Bearing cup for a child's bike headset. One goes in each end of the head tube, so 60,000 a year.

Count heights outward from the head tube's end face. The tube is steel, 33.7 mm across, bored to 30.1 mm. The cup has to stay in it without any fastener and come out again with a drift when worn. It holds a caged ring of 16 balls of 5/32 inch on a 33.6 mm pitch circle, with ball centres at 4 mm. A 25.4 mm steerer turns through the middle; at the lower cup it swells from 25.4 mm at the end face to 26.4 mm at 2 mm, where the seat of the crown race begins. The race on the other side of the balls has a 37 mm edge that starts at 6.1 mm, and on the upper bearing a 42.5 mm flange turns from 8.5 mm up.

In a kerb hit the lower cup sees about 1.5 kN sideways. Grease is the only lubricant, and rain and grit come from outside.

Balls under 1.5 kN would dent soft steel, so the cup is 16MnCr5, cold headed to shape, case hardened 0.3 mm deep and ground on the track and skirt. At 60,000 a year heading wastes far less steel than turning.

The skirt is 30.2 mm across and 8 mm long, so it presses into the 30.1 mm bore with 0.1 mm of interference. Its tip is bevelled to start straight. The 27.2 mm hole clears the 25.4 mm steerer by 0.9 mm all round, and still by 0.4 mm at the lower cup's floor, where the steerer swells to 26.4 mm.

The track's radius is 2.3 mm, a little more than the ball's 2 mm, so each ball touches at one place, at 45°, and carries both side load and thrust. The wall rises to 8 mm, 0.5 mm short of the turning flange. It overlaps the opposite race's 37 mm edge by 1.9 mm with a gap of about 0.4 mm, which keeps grease in and most grit out. The cup is 41 mm across and blackened.

The part in CadQuery (millimetres):

```python
"""Head cup."""

import math
import cadquery as cq

CUP_SKIRT_D = 30.2
CUP_SEAT_L = 8
BALL_CONTACT = 45  # tracks curve less than their balls, which touch them at this angle
HEAD_BALL_R = 2
HEAD_TRACK_R = 16.8
HEAD_TRACK_Z = 4
HEAD_CURVE_R = 2.3
HEAD_CUP_D, HEAD_CUP_H, HEAD_CUP_BORE = 41, 8, 27.2
# from a ball's middle to the walls and floors of its races
HEAD_ROOM = HEAD_CURVE_R - (HEAD_CURVE_R - HEAD_BALL_R) * math.cos(math.radians(BALL_CONTACT))

bore, skirt, wall = HEAD_CUP_BORE / 2, CUP_SKIRT_D / 2, HEAD_TRACK_R + HEAD_ROOM
floor = HEAD_TRACK_Z - HEAD_ROOM

profile = (
    cq.Workplane("XZ")
    .moveTo(bore, -CUP_SEAT_L)
    .lineTo(skirt - 0.4, -CUP_SEAT_L)
    .lineTo(skirt, 1 - CUP_SEAT_L)
    .lineTo(skirt, 0)
    .lineTo(HEAD_CUP_D / 2 - 3, 0)
    .tangentArcPoint((3, 3))
    .lineTo(HEAD_CUP_D / 2, HEAD_CUP_H - 0.5)
    .tangentArcPoint((-0.5, 0.5))
    .lineTo(wall, HEAD_CUP_H)
    .lineTo(wall, floor + HEAD_CURVE_R)
    .tangentArcPoint((-HEAD_CURVE_R, -HEAD_CURVE_R))
    .lineTo(bore, floor)
    .close()
)

result = profile.revolve(360, (0, 0, 0), (0, 1, 0))
```
